- Grips a sliding 6 mm steel rod when a collar is tightened by hand, and frees it after half a turn. It sets the leg length of a walking aid and must hold 50 N.
- Datum: the end face of the tube on which it stands. The tube is 12 mm across with an 8 mm bore, and has an inner groove, 8.8 mm across, from 1.5 to 3.5 mm below the end.
- The collar is M12 x 1, with an 11 mm core. When it starts to grip, its inner cone is 9 mm wide at 3.5 mm above the datum, and narrows by 0.3 mm per mm.
- The rod's lower end carries a 7.7 mm bush, which stops on the piece from below at full length. As planned, piece and bush are on the rod before the tube goes on.
- The rod must not drag the piece out of the tube when the collar is loose, in either direction.
- The rod stays dry; -10 to 45 °C.
- 4,000 a year.

Holding 50 N at a friction of 0.3 takes 167 N of pressure on the rod. Hard polyurethane grips dry steel better than a metal collet would, and doesn't score it. The piece is moulded in TPU of 60 Shore D.

A cone, 8.7 mm narrowing to 7.5 over 4 mm, matches the collar's slope. One slit, 2.2 to 2.3 mm wide, runs the whole length and lets it close. The bore is 5.9 mm at the tip, so it already touches the rod, and opens to 6.1 at the foot.

A flange, 10.6 mm across and 1.5 thick, rests on the tube and keeps the piece from being pushed in. Below it a 3.5 mm tail carries an 8.5 mm barb that snaps into the groove with 0.1 mm of end play. Its square shoulder catches 0.25 mm a side there, so the rod can't draw it out.

The rod is already inside when the tube goes on, so the tail must flex in the gap round it. To pass the tube's 8 mm bore, the barb gives (8.5 - 8) / 2 = 0.25 mm a side. The tail's bore is 6.7 mm, which leaves about 0.32 at the barb before it meets the rod. The tail's end swings in a little further and may touch the rod, but its wall is only 0.6 mm thick and bends. The slit closes by 2π × 0.25 = 1.6 mm of its 2.2. An 8.7 mm barb over a 6.5 mm bore would have to give 0.35 mm a side, and meet the rod after about 0.23.

The model, in OpenSCAD:

```openscad
// Collet. A slit cone of hard polyurethane, for its grip, that stands on the sleeve's end; the collar closes it on the rod.
// Its barbed tail snaps into the sleeve, so that the rod can't draw it up into the loosened collar.

$fn = 96;
eps = 0.01;

SHUT_OFF = 3.5;
ROD_D = 6;
COLLAR_GRIP = 8;
COLLAR_POCKET = 11.5;
COLLET_D = 8.8;
COLLET_TIP_D = 7.5;
COLLET_CONE = 4;
COLLET_SLIT = 2;
COLLET_SQUEEZE = 0.1;
COLLET_FOOT_D = 10.6;
COLLET_FOOT_T = 1.5;
// in the sleeve's mouth
COLLET_TAIL_D = 7.9;
COLLET_TAIL_BORE = 6.7;
COLLET_TAIL_L = 3.5;
// low enough to snap in with the rod inside
COLLET_BARB_D = 8.5;
COLLET_BARB_LAND = 0.4;
COLLET_END_PLAY = 0.1;
SLEEVE_GROOVE_W = 2;
COLLET_NECK = COLLAR_POCKET - COLLAR_GRIP + 1;

// As (radius, z), from the tip, which clings to the rod, to the end of the tail, which has room to give as it snaps in round the rod.
function collet_bore() =
    let (tip = (ROD_D - COLLET_SQUEEZE) / 2, tail = COLLET_TAIL_BORE / 2)
    [
        [tip, COLLET_NECK + COLLET_CONE],
        [tip + COLLET_SQUEEZE, COLLET_FOOT_T],
        [tail - 0.05, 0],
        [tail, -COLLET_TAIL_L]
    ];

foot = COLLET_FOOT_D / 2;
tail = COLLET_TAIL_D / 2;
barb = COLLET_BARB_D / 2;
top = COLLET_NECK + COLLET_CONE;
end = -COLLET_TAIL_L;
catch = SLEEVE_GROOVE_W - COLLET_TAIL_L - COLLET_END_PLAY;

module cone() {
    rotate_extrude()
        polygon(concat(
            [
                [tail, end],
                [barb, catch - COLLET_BARB_LAND],
                [barb, catch],
                [tail, catch],
                [tail, 0],
                [foot, 0],
                [foot - 0.05, COLLET_FOOT_T],
                [COLLET_D / 2, COLLET_FOOT_T],
                [COLLET_D / 2 - 0.05, COLLET_NECK],
                [COLLET_TIP_D / 2, top]
            ],
            collet_bore()
        ));
}

// Widens outwards, from the axis to COLLET_SLIT at x = COLLET_D.
module slit() {
    outer = COLLET_SLIT / 2;
    inner = outer - COLLET_D * tan(SHUT_OFF / 2);
    translate([0, 0, end - eps])
        linear_extrude(top - end + 2 * eps)
            polygon([[0, -inner], [COLLET_D, -outer], [COLLET_D, outer], [0, inner]]);
}

difference() {
    cone();
    slit();
}
```
